Close the gear case that drives a robot vacuum's brush roller, and keep hair and dust out of the gears.

Measure from the roller's axis, x along the gear train towards the motor, depth outward from the case's back, all in mm. The case's rim is at depth 12, with a wall of 1.6. Its outline wraps circles of radius 15 at x 0, 19 at x 16.15 and 15.5 at x 38.25, with round ears of 8 mm at (22, ±20.5) for 2.2 screws.

An intermediate gear turns on a fixed 2.5 mm pin at x 16.15. The pin ends at depth 12.5 and the gear at 10.3; the gear must not wander along it. With the roller jammed, the teeth push the pin with up to 18 N.

The roller head rides up over bumps. At the top of its travel, this part's edge round the motor end meets a fixed rib 1.6 thick, centred at depth 12.9. We need 300,000 a year.

Loads are small and the shape is a flat lid, so moulded ABS will do, 1.8 mm thick.

The pin is already fixed in the case, but a free end would let it tilt under the teeth. A 6 mm boss inside the cover takes the pin's last 2 mm in a 2.55 mm bore. The bore's 0.3 mm lead-in and the pin's 0.25 mm chamfer leave 1.45 mm of that to bear. At 18 N the pressure is 18 / (2.5 × 1.45) = 5.0 MPa, low for ABS. The bore is blind, with 1.2 mm of plastic behind it, so no dust enters there. The boss ends at depth 10.5, 0.2 mm from the gear, and keeps it in place.

A lip 1 mm thick and 1 deep runs round inside the case's wall with 0.1 mm of play. The pin, with 0.025 mm of play all round in its bore, places the cover; the lip keeps it from turning and makes a longer path for hair.

The edge follows the case's outline. Round the motor end, its 1.8 mm thickness covers the fixed rib's 1.6 and stops the head. Two 2.4 mm holes take the screws.

The model, in CadQuery:

```python
"""Roller gear cover."""

from math import acos, cos, degrees, radians, sin
import cadquery as cq


def polar(r, angle, about=(0, 0)):
    return about[0] + r * cos(radians(angle)), about[1] + r * sin(radians(angle))


THIN = 1.8
SMALL_CLEAR = 2.4
MODULE = 0.7
PINION_TEETH = 12
WHEEL_TEETH = 45
COMPOUND_L = 8
GEAR_PIN = 2.5
GEAR_PIN_L = 16
GEAR_LEVELS = (2.3, 6.3, 10.3)
ROLLER_PINION_TEETH = 18
ROLLER_GEAR_TEETH = 34
ROLLER_IDLER = MODULE * (PINION_TEETH + ROLLER_GEAR_TEETH) / 2 + 0.05
ROLLER_MOTOR = ROLLER_IDLER + MODULE * (WHEEL_TEETH + ROLLER_PINION_TEETH) / 2 + 0.05
ROLLER_CASE_DEPTH, ROLLER_LOBE, IDLER_PIN = 12, 15.5, -3.5
ROLLER_CASE_SCREWS = [(22, 20.5), (22, -20.5)]


def roller_case_outline(inset=0.0):
    """The outline of a band round the roller, idler and motor lobes, drawn at the case's rim."""
    roller, idler, motor = 15 - inset, 19 - inset, ROLLER_LOBE - inset
    at_idler, at_motor = (ROLLER_IDLER, 0), (ROLLER_MOTOR, 0)
    # directions in which the straight sides touch the lobes
    a = degrees(acos((roller - idler) / ROLLER_IDLER))
    b = degrees(acos((idler - motor) / (ROLLER_MOTOR - ROLLER_IDLER)))
    middle = (a + b) / 2
    return (
        cq.Workplane("XY", origin=(0, 0, ROLLER_CASE_DEPTH))
        .moveTo(*polar(roller, a))
        .threePointArc((-roller, 0), polar(roller, -a))
        .lineTo(*polar(idler, -a, at_idler))
        .threePointArc(polar(idler, -middle, at_idler), polar(idler, -b, at_idler))
        .lineTo(*polar(motor, -b, at_motor))
        .threePointArc((ROLLER_MOTOR + motor, 0), polar(motor, b, at_motor))
        .lineTo(*polar(idler, b, at_idler))
        .threePointArc(polar(idler, middle, at_idler), polar(idler, a, at_idler))
        .close()
    )


def make_roller_gear_cover():
    boss = GEAR_LEVELS[0] + COMPOUND_L + 0.2
    rim = cq.Workplane("XY", origin=(0, 0, ROLLER_CASE_DEPTH))

    lugs = rim.pushPoints(ROLLER_CASE_SCREWS).circle(4).extrude(THIN)
    lip = roller_case_outline(1.7).extrude(-1).cut(roller_case_outline(2.7).extrude(-1))
    post = rim.center(ROLLER_IDLER, 0).circle(3).extrude(boss - ROLLER_CASE_DEPTH)
    screws = rim.pushPoints(ROLLER_CASE_SCREWS).circle(SMALL_CLEAR / 2).extrude(THIN)

    cover = roller_case_outline().extrude(THIN).union(lugs).union(lip).union(post).cut(screws)

    # A round seat for the idler's pin, with a lead-in chamfer
    return (
        cover.faces("<Z")
        .workplane(origin=(ROLLER_IDLER, 0, boss))
        .hole(GEAR_PIN + 0.05, IDLER_PIN + GEAR_PIN_L + 0.1 - boss)
        .faces("<Z")
        .edges(cq.selectors.RadiusNthSelector(0))
        .chamfer(0.3)
    )


result = make_roller_gear_cover()
```
